Each end of a cutting table's gantry hangs on an upright plate; one design should serve both ends, 200 a year. In mm from the middle of its lower edge (along travel, up), it joins: a 70 mm square beam at (70, 357), by four M8 screws on a 52 square and two 4 mm dowels, with cables through its middle; two wheel posts with 10 mm pilots at (±106, 142); two hold-down rollers in 14 mm eccentric bushes at (±106, 41); a 30 mm pinion passing through at (-32, 71), whose drive swings on a 12 mm pilot at (-80, 71); buffer blocks, two M8 each, at ±60; M8 × 1 switches at (±106, 97); a drive spring, cable bracket and sensor box; and a dust cover on its edges. It carries 330 N. The carriage pushes the beam sideways with 28 N in work and 420 N at a stall. Only the right end's wheels are guided sideways, and the left end's float, so one plate takes the whole push.

Sideways stiffness settles the thickness. The beam sits 215 mm above the wheels, and 28 N there bends a 236 mm wide, 12 mm aluminium plate by 28 × 215³ / (3 × 69,000 × 34,000) = 0.04 mm. With 8 mm it would be 0.13 mm, an error that goes straight into the cut. A stall gives only about 20 MPa, with the wheel holes taken out and the weight added.

The outline is 236 × 415 mm with one top corner cut off at 45°. It is laser cut from 6061, together with a 34 mm hole that clears the pinion by 2 mm and a 40 mm way for the cables. Holes that locate something (wheel pilots, bushes, pivot, dowels) are drilled and reamed in one jig, so wheels, pinion and beam keep their places.

All the holes in the face go right through, so the same plate serves either end. The cover's four M4 threads are in the edges, where 12 mm leaves enough metal round them.

The model, in build123d:

```python
"""Truck plate."""

from collections import namedtuple
from functools import cache
from build123d import *

X = Vector(1, 0, 0)
Z = Vector(0, 0, 1)
SIDES = (1, -1)  # right and left, or far and near
PITCH = {3: 0.5, 4: 0.7, 5: 0.8, 6: 1, 8: 1.25, 10: 1.5, 16: 2}
CLEAR = {3: 3.4, 4: 4.5, 5: 5.5, 6: 6.6, 8: 9, 10: 11}
LEAD_IN = 0.5
BAR_H = 70
BAR_Z = 797
TRACK_TOP = 837
MODULE = 1.5
RACK = 20
RACK_BACK_Z = 811
PINION_TEETH = 18
PINION_R = MODULE * PINION_TEETH / 2
RACK_TO_PINION = RACK - MODULE + PINION_R
TRUCK_Z = 708
TRUCK_T = 12
TRUCK_HALF, TRUCK_H, TRUCK_SLOPE = 118, 415, 104
WHEEL_R = 12.7
WHEEL_U = 106
WHEEL_V = TRACK_TOP + WHEEL_R - TRUCK_Z
BEARINGS = {6000: (10, 15.1, 26, 8), 6001: (12, 17.1, 28, 8), 6006: (30, 38, 55, 13), 608: (8, 12.5, 22, 7), 626: (6, 10.2, 19, 6)}  # bore, inner ring, outside, width
ROLLER_BORE, _, ROLLER_D, ROLLER_W = BEARINGS[6000]
ROLLER_V = BAR_Z - BAR_H / 2 - ROLLER_D / 2 - TRUCK_Z
ECCENTRIC_D = 14
AXLE_PILOT = 10
PINION_UV = (-32, RACK_BACK_Z - RACK_TO_PINION - TRUCK_Z)
PINION_WAY, CABLE_WAY = 34, 40
TRUCK_BLOCK_SCREWS = (17, 39)
TRUCK_STOP_U, TRUCK_STOP_V, TRUCK_SWITCH_V = 60, 68, 97  # the buffers run under the rack
BOX_PITCH = 60
BOX_UV = (-30, 200)
BEAM_U = 70
BEAM_V = 357
BEAM_BOLTS = 52
BEAM_DOWELS = [(-17, -30), (17, 30)]  # in each milled end
ANGLE_UV = (57, -25)
ANGLE_SCREW_UP = 38
COVER_SCREW_VS = (173, 279)
CASE_W = 76
PIVOT_X = -48
PIVOT_PILOT = 12
DOWEL_D = 4
SPRING_X = 50
SPRING_GAP = 2
SPRING_BLOCK_L = 27
SPRING_BLOCK_PITCH = 28
PLATE_R = 2
LINK_SCREWS = (23, 39)
Bore = namedtuple("Bore", "at along d depth sink tap tap_depth pitch ream", defaults=(0, 0, 0, 0, False))


def drilled(d, depth, along, spots, sink=0):
    return [Bore(Vector(p), along, d, depth, sink) for p in spots]


def tapped(m, depth, along, spots, pitch=None):
    pitch = pitch or PITCH[m]
    return [Bore(Vector(p), along, round(m - pitch + 0.01, 1), depth + 2 * pitch, 0, m, depth, pitch) for p in spots]


def tapped_through(m, wall, along, spots, pitch=None):
    return tapped(m, wall + 2 * (pitch or PITCH[m]), along, spots, pitch)


def reamed(d, depth, along, spots):
    return [Bore(Vector(p), along, d, depth, d + 2 * LEAD_IN, ream=True) for p in spots]


def row(count, pitch, middle=0):
    return [middle + (k - (count - 1) / 2) * pitch for k in range(count)]


def square(w, h, z=0, middle=(0, 0)):
    return [(x, y, z) for x in row(2, w, middle[0]) for y in row(2, h, middle[1])]


SPRING_BLOCK_Y = CASE_W / 2 + SPRING_GAP + SPRING_BLOCK_L / 2
TRUCK_EDGE_HOLES = [h for s in SIDES for h in tapped(4, 10, X * -s, [(s * TRUCK_HALF, v, TRUCK_T / 2) for v in COVER_SCREW_VS])]
TRUCK_HOLES = (drilled(CLEAR[8], TRUCK_T, Z, square(BEAM_BOLTS, BEAM_BOLTS, 0, (BEAM_U, BEAM_V)))
               + [h._replace(sink=0) for h in reamed(AXLE_PILOT, TRUCK_T, Z, [(s * WHEEL_U, WHEEL_V) for s in SIDES])]
               + [h._replace(sink=0) for h in reamed(ECCENTRIC_D, TRUCK_T, Z, [(s * WHEEL_U, ROLLER_V) for s in SIDES])]
               + reamed(DOWEL_D + 0.03, TRUCK_T, Z, [(BEAM_U + u, BEAM_V + v) for u, v in BEAM_DOWELS])
               + [h._replace(sink=0) for h in reamed(PIVOT_PILOT, TRUCK_T, Z, [(PINION_UV[0] + PIVOT_X, PINION_UV[1])])]
               + tapped_through(8, TRUCK_T, Z, [(s * WHEEL_U, TRUCK_SWITCH_V) for s in SIDES], pitch=1)
               + tapped_through(8, TRUCK_T, Z, [(s * TRUCK_STOP_U, TRUCK_STOP_V - v) for s in SIDES for v in TRUCK_BLOCK_SCREWS])
               + tapped_through(5, TRUCK_T, Z, [(u, PINION_UV[1] - SPRING_BLOCK_Y) for u in row(2, SPRING_BLOCK_PITCH, PINION_UV[0] + SPRING_X)])
               + tapped_through(5, TRUCK_T, Z, [(u, ANGLE_UV[1] + ANGLE_SCREW_UP) for u in row(2, LINK_SCREWS[1] - LINK_SCREWS[0], ANGLE_UV[0])])
               + tapped_through(4, TRUCK_T, Z, [(BOX_UV[0], v) for v in row(2, BOX_PITCH, BOX_UV[1])])
               + TRUCK_EDGE_HOLES)


def frame(origin, z=Z, x=None):
    return Location(Plane(origin, x_dir=x, z_dir=z))


def turned(outline):
    """A solid of revolution about z from its (radius, z) corners."""
    with BuildPart() as piece:
        with BuildSketch(Plane.XZ):
            Polygon(*outline, align=None)
        revolve(axis=Axis.Z)
    return piece.part


@cache
def bore_shape(d, depth, sink, tap, tap_depth):
    mouth = (tap or d) / 2
    outline = [(0, 0), (sink / 2, 0), (mouth, sink / 2 - mouth)] if sink else [(0, 0), (mouth, 0)]
    if tap:
        outline += [(mouth, tap_depth), (d / 2, tap_depth)]
    return turned(outline + [(d / 2, depth), (0, depth + 0.3 * d)])


def drill(holes):
    """Takes the holes out of the piece that is being built."""
    if holes:
        add([frame(h.at, h.along) * bore_shape(h.d, h.depth, h.sink, h.tap, h.tap_depth) for h in holes], mode=Mode.SUBTRACT)


holes = TRUCK_HOLES

with BuildPart() as plate:
    with BuildSketch() as outline:
        Polygon((-TRUCK_HALF, 0), (TRUCK_HALF, 0), (TRUCK_HALF, TRUCK_H), (TRUCK_SLOPE - TRUCK_HALF, TRUCK_H), (-TRUCK_HALF, TRUCK_H - TRUCK_SLOPE), align=None)
        fillet(outline.vertices(), PLATE_R)
        with Locations(PINION_UV):
            Circle(PINION_WAY / 2, mode=Mode.SUBTRACT)
        with Locations((BEAM_U, BEAM_V)):
            Circle(CABLE_WAY / 2, mode=Mode.SUBTRACT)
    extrude(amount=TRUCK_T)
    drill(holes)

result = plate.part
```
